The lower half of a 550 g folding camera drone's body is needed, 60,000 a year, for dry use at 0 to 40 °C. From the ground midway between the rotors (x left, y to the tail, z up), it meets the upper half at z 112, guides a battery 37.8 mm wide that slides in from the tail with its underside at z 90, and holds the battery's plug at y -27 against 20 N. Each side carries half of a level hinge through (30, -60, 102.5), skewed 26° rearward, with a 12 mm journal 9 to 17 mm inboard and a stop lug that presses 26 N at 8 mm radius; the foot of an upright 9.8 mm pivot at (27, 60, 95.2), whose 12.4 mm wide arm swings 96° forward from 21° behind sideways; and two leg heads under z 87, at y -38.5 and 38.8, each bringing 48 N at touchdown. 20 to 22 mm inboard on each level hinge, it also keeps the 10 mm square seat of a spring cartridge from turning, against 0.15 N m. Under the floor hang the camera's gimbal, by 1.7 mm screws at (±4.5, -66.4) and (±9, -22), and a belly cover, by the same screws at (±13.5, 7.5) and (±13.5, 58.5); cables pass through the floor to both. The bezel of the nose window has its spigot in the front wall.

One moulding has to place both hinges, the battery and the legs, so I make it a PC-ABS tray with 1.2 mm walls, open at z 112. The arms and the battery's plug then go in from above.

The hinge lies half in this part, in saddles bored 12.2 mm. Two webs beside each saddle are the arm's stops: 26 N on about 1.8 x 2.75 mm, as the lug is rounded off at 9 mm radius, is 5.3 MPa. The rear pivot stands in a socket 10 mm wide and 2.2 mm deep, on a boss tied to the battery bay's wall. The ends of the slot in the flank stop that arm.

Two rails carry the battery 0.1 mm under its path. The plug stands on two posts, each tied by a 1 mm web to the nearest screw boss, because a free post would give some 0.3 mm under its half of the 20 N.

Over the outer half of each leg's head the floor thickens to 2.4 mm, and a key 1.4 mm high takes the side load off the screws. Notch edges lean 3°, so that the mould's halves shut without scraping.

CAD program (CadQuery, mm):

```python
"""Lower shell."""

import math
import cadquery as cq

WALL = 1.2
DRAFT = 0.6                     # degrees
SHUT_OFF, FLARE = 3, 30         # degrees: the lean of a notch's edge, where core and cavity shut on each other; the facet that gives a deep notch this edge
FILLET, TIGHT = 0.6, 0.3        # inside corners between walls, and where room is short
VESTIGE = 0.6                   # room for what is left of a gate
PLAY = 0.2                      # running fits between mouldings
PILOT, CLEAR, BOSS, HEAD = 1.35, 1.9, 3.7, 3.6          # for 1.7 mm thread-forming screws
ROTOR_X, ROTOR_Y = 85, 82.5
HINGE_Z = 102.5                 # level of the front hinges
FRONT_HINGE = (30, -60)
FRONT_SKEW = 26
REAR_HINGE, REAR_FOLD = (27, 60), 96
REAR_SWEEP = math.degrees(math.atan2(ROTOR_Y - REAR_HINGE[1], ROTOR_X - REAR_HINGE[0]))
KEEL_Z, CHINE_Z, LEDGE_Z, DECK_Z = 87, 91.3, 95.2, 112
FLOOR_Z = KEEL_Z + WALL
NOSE_Y, NOSE_X, NOSE_R = -79.4, 22.3, 2
CHEEK = (30, -72.6)             # tip of the cheek in front of each front hinge
WAIST_X, WAIST_Y = 31, (-31, 31)
HIP_X, HIP_Y, HIP_R = 33.3, (34, 72), 2
HIP_NOTCH = (28.2, 30.6, 45, 50)                        # a shallow recess in the keel's edge: x and y, from and to
BAY_X = 19.2
BAY_Z = (89.9, 117.5)
BAY_WALL = 1.5
TAIL = (BAY_X, 78.5)
BEZEL_Z = 108
CHIN_X, CHIN_Z, CHIN_DEPTH, CHIN_SLOPE = (18, 20.3), 97.3, 1.4, 35
BELLY_Y = (1, 66)
BARREL_END = -9
POCKET_END, POCKET_HALF = BARREL_END - 0.3, 9.6
REAR_WIDTH = 12.4
LEG_FRONT = [(10, -49.5), (64, -41.5), (KEEL_Z, -38)]     # z, y of the middle
LEG_REAR = [(10, 54), (64, 44), (KEEL_Z, 38)]
KEY_PLAY = 0.1
RIVET_ROLL = (5.4, 0.4)
SEAT_T = 2
FRONT_SEAT_SQUARE = 10
JOURNAL_D = 12
SADDLE = (-16.5, -15)
END_WALL = (-22.9, -19.55)
TONGUE = (2.6, 3.6)             # of the upper frame, over the journal: its thickness, and where it ends above the axis
LUG_T = 5
LUG_STOPS = (6.9, 8.9)
PIVOT_D = 9.8
SOCKET_DEPTH = 2.2
PACK_Y = (-24, 80)
PACK_Z = (90, 117.2)
PACK_SPLIT = sum(PACK_Z) / 2
GRIP_X = 6.5
GRIP_RIBS = (76.6, 78.5)
PLUG_Z, PLUG_EAR = PACK_SPLIT - 3, (11.5, -27.3)
BRACE_T, BRACE_Z = 1.0, PLUG_Z - 0.5                    # the webs behind the plug's posts: thickness at the top, and its level
FRAME_SCREWS = [(17, -34), (22.2, 44), (22.2, 72)]
BELLY_SCREWS, MOUNT_SCREWS = [(13.5, 7.5), (13.5, 58.5)], [(4.5, -66.4), (9, -22)]
SKID_SCREW_X = (17.2, 23.6)
SKID_KEY = (19.3, 21.5, 1.7)
SKID_PAD_Z = FLOOR_Z + WALL
KEY_H, SPRUE = 1.4, (13, 14)    # the keys' height; the stub of the shell's sprue, inside the belly
RAIL_X = (8.9, 10.1)
DUCT_X = 7.3
DUCT_Y = (-26, -19.5, 16)
DUCT_Z = 89.3
GIMBAL_CABLE = (0, -21)
XY = cq.Plane.XY()
HINGE = cq.Plane(origin=(*FRONT_HINGE, HINGE_Z),
                 xDir=(math.cos(math.radians(FRONT_SKEW)), math.sin(math.radians(FRONT_SKEW)), 0),
                 normal=(0, 0, 1))                      # x along the left front hinge


def lean(height, draft=DRAFT):
    return abs(height) * math.tan(math.radians(draft))


def turned(point, angle, about=(0, 0)):
    c, s = math.cos(math.radians(angle)), math.sin(math.radians(angle))
    return (about[0] + point[0] * c - point[1] * s, about[1] + point[0] * s + point[1] * c, *point[2:])


def between(table, at):
    """Straight-line reading of a table of (place, value)."""
    (a, u), (b, v) = next((pair for pair in zip(table, table[1:]) if at <= pair[1][0]), table[-2:])
    return u + (v - u) * (at - a) / (b - a)


def both(half):
    """A symmetric outline from its left half."""
    return [*half, *[(-p[0], *p[1:]) for p in reversed(half)]]


def pairs(points):
    return [(side * p[0], *p[1:]) for p in points for side in (1, -1)]


def rect(x0, x1, y0, y1, r=0):
    return [(x0, y0, r), (x1, y0, r), (x1, y1, r), (x0, y1, r)]


def inset(points, by, least=0):
    """The outline moved inward, by one size or by one for each side. A point's third number is its corner radius, which stays at least so large."""
    n = len(points)
    by = by if isinstance(by, list) else [by] * n
    way = math.copysign(1, sum(points[i - 1][0] * p[1] - p[0] * points[i - 1][1] for i, p in enumerate(points)))
    moved = []
    for i, p in enumerate(points):
        here = cq.Vector(*p[:2])
        a = (here - cq.Vector(*points[i - 1][:2])).normalized()
        b = (cq.Vector(*points[(i + 1) % n][:2]) - here).normalized()
        turn = way * a.cross(b).z
        q = here + (b * by[i - 1] - a * by[i]) * (1 / turn)
        r = p[2] if len(p) > 2 else 0
        moved.append((q.x, q.y, r and max(r - math.copysign(1, turn) * min(by[i - 1], by[i]), least, 0.25)))
    return moved


def sketch(points, at=0, on=XY):
    """A closed wire from an outline with rounded corners."""
    wire = cq.Workplane(on).workplane(offset=at)
    for i, p in enumerate(points):
        here, r = cq.Vector(*p[:2]), p[2] if len(p) > 2 else 0
        a, b = ((cq.Vector(*points[k % len(points)][:2]) - here).normalized() for k in (i - 1, i + 1))
        half = a.getAngle(b) / 2
        reach = r / math.tan(half) if r else 0
        start = here + a * reach
        wire = wire.lineTo(start.x, start.y) if i else wire.moveTo(start.x, start.y)
        if r:
            wire = wire.threePointArc(here + (a + b).normalized() * (r / math.sin(half) - r), here + b * reach)
    return wire.close()


def lofted(*levels, on=XY):
    """A solid through (outline, height) levels."""
    return cq.Solid.makeLoft([sketch(points, at, on).val() for points, at in levels], True)


def prism(points, start, end, draft=DRAFT, on=XY):
    """The outline at start, extruded to end and narrowing by the draft."""
    if not draft:
        return sketch(points, start, on).extrude(end - start).val()
    return lofted((points, start), (inset(points, lean(end - start, draft)), end), on=on)


def spindle(profile, at=(0, 0), on=XY):
    """A solid of revolution from (diameter, height) points."""
    outline = [(0, profile[0][1]), *[(p[0] / 2, *p[1:]) for p in profile], (0, profile[-1][1])]
    solid = sketch(outline, 0, cq.Plane.XZ()).revolve(360, (0, 0, 0), (0, 1, 0)).val()
    return solid.moved(cq.Location(on) * cq.Location((at[0], at[1], 0)))


def post(at, d, start, end, draft=DRAFT, on=XY):
    """A round pin, d across at start."""
    return spindle([(d, start), (d - 2 * lean(end - start, draft), end)], at, on)


def eased(hollow, mouth, r=FILLET):
    """A hollow with its corners rounded, all but the edges of its mouth."""
    return hollow.fillet(r, [e for e in hollow.Edges()
                             if any(abs(e.positionAt(t).z - mouth) >= 0.001 for t in (0, 0.5, 1))])


def twin(*solids):
    return [*solids, *[s.mirror("YZ") for s in solids]]


def group(solids):
    return cq.Workplane().newObject(solids)


def bosses(places, d, top, root):
    return group([post(at, d, top, root, -DRAFT) for at in places])


def holes(places, d, mouth, floor, draft=0, on=XY):
    return group([post(at, d, mouth, floor, draft, on) for at in places])


def pilots(places, d, mouth, floor):
    """Cored holes for thread-forming screws; d is their size halfway down the screw."""
    return holes(places, d + 2 * lean(2), mouth, floor, DRAFT)


def hinge_point(along, across, r=0):
    return turned((along, across, r), FRONT_SKEW, FRONT_HINGE)


ALONG = cq.Plane(origin=HINGE.origin, xDir=HINGE.yDir, normal=HINGE.xDir)   # sketch across the hinge and up; depth along it
NOSE = cq.Plane(origin=(0, NOSE_Y, DECK_Z), xDir=(1, 0, 0), normal=(0, -1, -lean(1)))
FLANK = [hinge_point(POCKET_END, POCKET_HALF), hinge_point(0.5, POCKET_HALF), (WAIST_X, WAIST_Y[0]), (WAIST_X, WAIST_Y[1]),
         (HIP_X, HIP_Y[0], HIP_R), (HIP_X, HIP_Y[1], HIP_R), TAIL]
SHELL_PLAN = both([(NOSE_X, NOSE_Y), CHEEK, hinge_point(-5.2, -POCKET_HALF), hinge_point(POCKET_END, -POCKET_HALF), *FLANK])
ROOM_PLAN = both([(NOSE_X, NOSE_Y), hinge_point(POCKET_END, -12.4), *FLANK])
CHINE = [4.2, 3.6, 3.2, 2]                              # how far waist, step, hip and tail slope in at the keel


def shell_body(wall=0):
    """The lower shell's outside, or what lies one wall inside it."""
    plan = ROOM_PLAN if wall else SHELL_PLAN
    half = [0] * (len(plan) // 2 - 5) + CHINE
    slope = [*half, CHINE[-1], *half[::-1], 0]
    chine = inset(plan, wall + lean(DECK_Z - CHINE_Z))
    keel = inset(chine, [s * (1 - wall / 7) + lean(CHINE_Z - KEEL_Z) for s in slope], wall)
    body = cq.Workplane(obj=lofted((keel, KEEL_Z + wall), (chine, CHINE_Z + 0.4 * wall), (inset(plan, wall), DECK_Z))).clean()
    if not wall:
        body = body.faces("<Z").edges().filter(lambda e: e.Center().y < CHEEK[1] and e.Length() > 6).fillet(NOSE_R)
    return body


HINGE_SCREWS_AT = (-12.2, 8.2)  # along and across the hinge
HINGE_SCREWS = [hinge_point(HINGE_SCREWS_AT[0], side * HINGE_SCREWS_AT[1])[:2] for side in (-1, 1)]
SKID_SEATS = [between(leg, KEEL_Z - 3) for leg in (LEG_FRONT, LEG_REAR)]
INNER_SKID_SCREWS, OUTER_SKID_SCREWS = ([(x, y) for y in SKID_SEATS] for x in SKID_SCREW_X)
SKID_SCREWS = INNER_SKID_SCREWS + OUTER_SKID_SCREWS


def arm_slot():
    """The slot of the left rear arm, at the ledge. Its ends are the arm's two stops."""
    half, x = REAR_WIDTH / 2, BAY_X + BAY_WALL - 0.02
    face = lambda angle, across: sorted(turned((along, across), angle, REAR_HINGE) for along in (-20, 60))
    front = between(face(REAR_SWEEP - REAR_FOLD, -half), WAIST_X - lean(DECK_Z - HINGE_Z)) + 0.3
    stop = [(x, between(face(REAR_SWEEP, half + 0.4), x)), (HIP_X, between(face(REAR_SWEEP, half - 0.05), HIP_X))]
    return [(x, front), (WAIST_X + 1, front), (HIP_X + 1, between(stop, HIP_X + 1)), stop[0]]


def flank(edge, angle, side, gap=0.1):
    """From inside to outside, the line of a facet on a notch's edge. The notch's face runs out at angle, and the facet turns from it to one side."""
    return [turned((along, side * gap), angle + side * FLARE, edge) for along in (-3, 4 + 2 * gap)]


def slot_flare():
    """A slim facet on each edge of the rear arm's slot, so that the edges lean"""
    _, front, rear, inner = arm_slot()
    back = lean(DECK_Z - LEDGE_Z)
    angle = math.degrees(math.atan2(rear[1] - inner[1], rear[0] - inner[0]))
    plan = flank((WAIST_X - back, front[1]), 0, -1) + flank((HIP_X - back, between([inner, rear], HIP_X - back)), angle, 1)[::-1]
    return prism(plan, LEDGE_Z, DECK_Z + 1, -SHUT_OFF)


def mouth_flare(end):
    """The same at the battery's mouth, where it leads the pack in: widest at the deck, it runs out toward z = end"""
    plan = lambda gap: both(flank(TAIL, 90, -1, gap))
    return lofted((plan(0.1 + lean(DECK_Z - BAY_Z[0], SHUT_OFF)), DECK_Z), (plan(0.1), end))


def hinge_seat(reach, inner, outer):
    """Saddle and end wall of the left front hinge, from the hinge's level down to reach; the wall takes the square of the cartridge's seat.
    Two webs, from inner to outer, tie them; they are also the lug's stops."""
    half = (FRONT_SEAT_SQUARE + KEY_PLAY) / 2
    seat = (
        cq.Workplane(obj=prism(rect(END_WALL[0], SADDLE[1] - 0.1, -outer, outer), 0, reach, -DRAFT, HINGE))
        .cut(group([prism(rect(END_WALL[1], SADDLE[0] + 0.1, -inner, inner, 0.8), 0, reach, DRAFT, HINGE)]))
        .cut(group([prism(rect(END_WALL[1] - 0.02, SADDLE[0] + 0.12, -outer - 1, outer + 1), 0, -LUG_T / 2, DRAFT, HINGE)]))
        .cut(holes([(0, 0)], JOURNAL_D + PLAY, SADDLE[0] - 1, SADDLE[1] + 1, on=ALONG))
        .cut(holes([(0, 0)], RIVET_ROLL[0] + 0.6, END_WALL[0] - 2, END_WALL[1] + 1, on=ALONG))
    )
    for side, depth in ((half + lean(half), half), (half + VESTIGE, 2 * VESTIGE)):      # the step at its mouth takes the vestige of the seat's gate
        seat = seat.cut(group([prism(rect(END_WALL[1] - SEAT_T - PLAY, END_WALL[1] + 1, -side, side), 0, -depth, DRAFT, HINGE)]))
    return seat.solids().vals()


def skid_key(y, start, end):
    return prism(rect(*SKID_KEY[:2], y - SKID_KEY[2], y + SKID_KEY[2], 0.5), start, end, 1)


def journal_notch():
    half = (JOURNAL_D + PLAY) / 2
    return prism(both([(half, 0), (half + lean(10, SHUT_OFF), 10)]), POCKET_END - TONGUE[0] - 0.1, POCKET_END + 2, 0, ALONG)


def shell_notches():
    """What is open to the rim: arm slots, hinge seats, the battery's mouth with the notch for its grip, and the notch for the nose bezel's spigot."""
    reach = prism(rect(SADDLE[1], POCKET_END + 0.1, -8, 8), -JOURNAL_D, 11, -SHUT_OFF, HINGE)
    journal = [journal_notch().intersect(reach),
               post((0, 0), JOURNAL_D + PLAY, POCKET_END - WALL - 0.5, POCKET_END + 2, 0, ALONG).intersect(reach)]
    return [*twin(prism([(x, y, FILLET) for x, y in arm_slot()], LEDGE_Z, DECK_Z + 1, -DRAFT), slot_flare(), *journal),
            prism(rect(-BAY_X, BAY_X, 70, TAIL[1] + 0.5), BAY_Z[0], DECK_Z + 1, -DRAFT), mouth_flare(BAY_Z[0]),
            prism(rect(-GRIP_X - 1, GRIP_X + 1, GRIP_RIBS[0] - 1.2, TAIL[1] + 1), KEEL_Z - 1, BAY_Z[0] + 1, -SHUT_OFF),
            prism(rect(-17, 17, NOSE_Y - 1, NOSE_Y + 2), BEZEL_Z - 4.5, DECK_Z + 1, -SHUT_OFF)]


def chin():
    """The arched recess under the nose window."""
    return prism(both([(CHIN_X[1], KEEL_Z - 3 - DECK_Z), (CHIN_X[0], CHIN_Z - DECK_Z, 5.5)]), 1, -CHIN_DEPTH, CHIN_SLOPE, NOSE)


def plug_brace():
    """A web from the plug's post to the nearest frame boss. It takes the push and the pull of the pack."""
    way = cq.Vector(*FRAME_SCREWS[0]) - cq.Vector(*PLUG_EAR)
    on = cq.Plane(origin=(*PLUG_EAR, 0), xDir=way, normal=(0, 0, 1))
    return prism(rect(0, way.Length, -BRACE_T / 2, BRACE_T / 2), BRACE_Z, FLOOR_Z - 0.1, -DRAFT, on)


slot = arm_slot()
inner, outer, front = BAY_X - 0.07, BAY_X + BAY_WALL + 0.2, PACK_Y[0] + 2
walls = [[(inner, front), (outer, front), (outer, 80), (inner - 1.5, 80), (inner - 1.5, 74.5), (inner, 71)],
         rect(BAY_X + 0.7, 34, slot[0][1] - 1.8, slot[0][1] + 0.1),
         [(BAY_X + 0.7, slot[3][1] - 0.4), (slot[2][0], slot[2][1] - 0.1), (slot[2][0], slot[2][1] + 2), (BAY_X + 0.7, slot[3][1] + 1.6)]]
rooms = shell_body(WALL).cut(group(twin(*[prism(w, KEEL_Z, DECK_Z) for w in walls]))).solids().vals()

ribs = [post(REAR_HINGE, REAR_WIDTH, LEDGE_Z, KEEL_Z, -DRAFT), prism(rect(*RAIL_X, PACK_Y[0] + 12, 80), KEEL_Z, BAY_Z[0]),
        prism(rect(DUCT_X, RAIL_X[0] + 0.4, *DUCT_Y[1:]), KEEL_Z, DUCT_Z)]
ribs += [prism([(BAY_X + 0.7, REAR_HINGE[1] - 3.5), (REAR_HINGE[0] + 3.5, REAR_HINGE[1] - 3.5), (REAR_HINGE[0] + 3.5, between(slot[:1:-1], REAR_HINGE[0] + 3.5) + 0.5),
                (BAY_X + 0.7, slot[3][1] + 0.5)], LEDGE_Z, KEEL_Z, -DRAFT)]
ribs += [prism(rect(RAIL_X[0] + 0.6, BAY_X + 0.6, y, y + 1.1), KEEL_Z, BAY_Z[0] - 0.3) for y in (-10, 18, 46)]
ribs += [prism(rect(SADDLE[1] - 0.6, HINGE_SCREWS_AT[0], a, a + 1.6), -0.5, KEEL_Z - HINGE_Z, -DRAFT, HINGE) for a in (-8.8, 7.2)]
ribs += [prism(rect(BAY_X + 0.7, 33, y - 2.6, y + 2.6), SKID_PAD_Z, KEEL_Z, -DRAFT) for y in SKID_SEATS]
ribs += [prism(rect(13, 33, SKID_SEATS[0] + y - 0.55, SKID_SEATS[0] + y + 0.55), FLOOR_Z + 6, KEEL_Z, -DRAFT) for y in (-3, 3)]     # stiffen the floor over the front leg
ribs += hinge_seat(FLOOR_Z - HINGE_Z - 0.3, *LUG_STOPS)
ribs = cq.Workplane(obj=ribs[0]).union(group(ribs[1:]))

shell = (
    shell_body()
    .cut(group([eased(room, DECK_Z, TIGHT if room.Center().y > REAR_HINGE[1] else FILLET) for room in rooms]))
    .union(shell_body(WALL / 2).intersect(group(twin(ribs.val()))))
    .union(group([prism(rect(-CHIN_X[1], CHIN_X[1], FLOOR_Z - 0.3 - DECK_Z, CHIN_Z + 0.4 - DECK_Z),
                        -WALL / 2 - 0.2, -WALL - CHIN_DEPTH - 0.2, 0, NOSE)]))
    .cut(group(shell_notches()))
    .cut(group([chin()]))
    .union(bosses(pairs(FRAME_SCREWS + HINGE_SCREWS), BOSS - 0.2, DECK_Z, FLOOR_Z - 0.1))
    .union(bosses(pairs([PLUG_EAR]), BOSS, PLUG_Z, FLOOR_Z - 0.1))
    .union(group(twin(plug_brace())))
    .cut(pilots(pairs(FRAME_SCREWS + HINGE_SCREWS), PILOT, DECK_Z, DECK_Z - 5))
    .cut(pilots(pairs([PLUG_EAR]), PILOT, PLUG_Z, PLUG_Z - 5))
    .cut(group([spindle([(PIVOT_D + PLAY + 0.4, LEDGE_Z), (PIVOT_D + PLAY, LEDGE_Z - 0.3), (PIVOT_D + PLAY, LEDGE_Z - SOCKET_DEPTH),
                         (7.5, LEDGE_Z - SOCKET_DEPTH), (7, FLOOR_Z + 1.2)], at) for at in pairs([REAR_HINGE])]))
    .union(group(twin(*[skid_key(y, KEEL_Z + 0.1, KEEL_Z - KEY_H) for y in SKID_SEATS])))
    .union(group([post(SPRUE, 3.1, KEEL_Z + 0.1, KEEL_Z - KEY_H, 2)]))
    .cut(group(twin(prism(rect(*HIP_NOTCH, 0.5), KEEL_Z - 1, KEEL_Z + 0.45))))
    .cut(holes(pairs(BELLY_SCREWS + MOUNT_SCREWS + SKID_SCREWS), CLEAR, KEEL_Z - 1, SKID_PAD_Z + 0.1))
    .cut(holes(pairs(INNER_SKID_SCREWS[1:]), HEAD, FLOOR_Z, FLOOR_Z + FILLET))      # flat seats in the foot of the bay's walls
    .cut(group([prism(rect(-4, 6.9, GIMBAL_CABLE[1] - 2.5, GIMBAL_CABLE[1] + 3.5, 1), KEEL_Z - 1, FLOOR_Z + 0.5, 0)]))
    .cut(group([prism(rect(-7.2, 7.2, BELLY_Y[0] + 4, BELLY_Y[0] + 13, 1), KEEL_Z - 1, FLOOR_Z + 0.5, 0)]))      # cables to the belly
)

result = shell
```
